We need the red window of a robot's tail lamp, 100 a year. It closes an opening in a painted aluminium wall 1.5 mm thick and spreads the light of a row of LEDs.

Datum: the opening's centre on the wall's inner face. The opening is a flat hexagon, 122 mm long from point to point and 15 mm high, with upper and lower edges 63 mm long. Two M4 studs are welded to the wall 75 mm to each side, pointing inward, with a weld collar 5.5 mm in diameter. They also carry the lamp's circuit board, which is 166 by 24 mm and lies behind the window. Its LEDs cover less than 130 by 15 mm and stand less than 3 mm high, facing out. A bracket begins 14 mm above the centre.

People brush past the wall, so nothing should catch. Indoor use.

One piece can be window, spacer and cover for the LEDs. I mill it from red cast acrylic. A hundred a year don't justify an injection mould, and the colour goes right through.

The back plate has the board's outline, 166 by 24 mm, and is 5 mm thick. It overlaps the opening all round, so the lens can't be pushed out through the wall. A pocket 132 by 17 mm and 3 mm deep takes the LEDs, and the board lies flat on the rim that remains.

The raised hexagon is 0.3 mm smaller all round than the opening, to allow for paint. It rises 1.2 mm into the 1.5 mm wall, so it stays just below the surface and nothing catches on it.

The stud holes are 6.5 mm. They clear the weld collars, so the plate lies flat on the wall.

CAD program (FreeCAD, mm):

```python
"""Rear lens."""

import FreeCAD as App
import Part
from FreeCAD import Vector

LENS_L = 122
LENS_FLAT = 63
LENS_H = 15
LAMP_L, LAMP_H, LAMP_STUDS = 166, 24, 150
LENS_BACK, LENS_RISE, LENS_PLAY, LENS_HOLE = 5, 1.2, 0.3, 6.5
LED_POCKET = (132, 17, 3, 4)  # length, height, depth, corner radius


def lens_outline(play=0):
    points = [(LENS_L / 2, 0), (LENS_FLAT / 2, LENS_H / 2), (-LENS_FLAT / 2, LENS_H / 2),
              (-LENS_L / 2, 0), (-LENS_FLAT / 2, -LENS_H / 2), (LENS_FLAT / 2, -LENS_H / 2)]
    outline = Part.Face(Part.makePolygon([Vector(x, y, 0) for x, y in points + points[:1]]))
    if play:
        outline = outline.makeOffset2D(-play, join=2)  # sharp corners
    return outline


def rounded_block(length, height, depth, radius):
    """Block standing on the bottom of the lens, with rounded upright edges."""
    block = Part.makeBox(length, height, depth, Vector(-length / 2, -height / 2, -LENS_BACK))
    upright = [e for e in block.Edges if e.BoundBox.ZLength > depth / 2]
    return block.makeFillet(radius, upright)


length, height, depth, radius = LED_POCKET
lens = rounded_block(LAMP_L, LAMP_H, LENS_BACK, radius)
for x in (-LAMP_STUDS / 2, LAMP_STUDS / 2):
    lens = lens.cut(Part.makeCylinder(LENS_HOLE / 2, LENS_BACK + 2, Vector(x, 0, -LENS_BACK - 1)))
lens = lens.fuse(lens_outline(LENS_PLAY).extrude(Vector(0, 0, LENS_RISE)))
lens = lens.cut(rounded_block(length, height, depth, radius))

result = lens.removeSplitter()
Part.show(result)
```
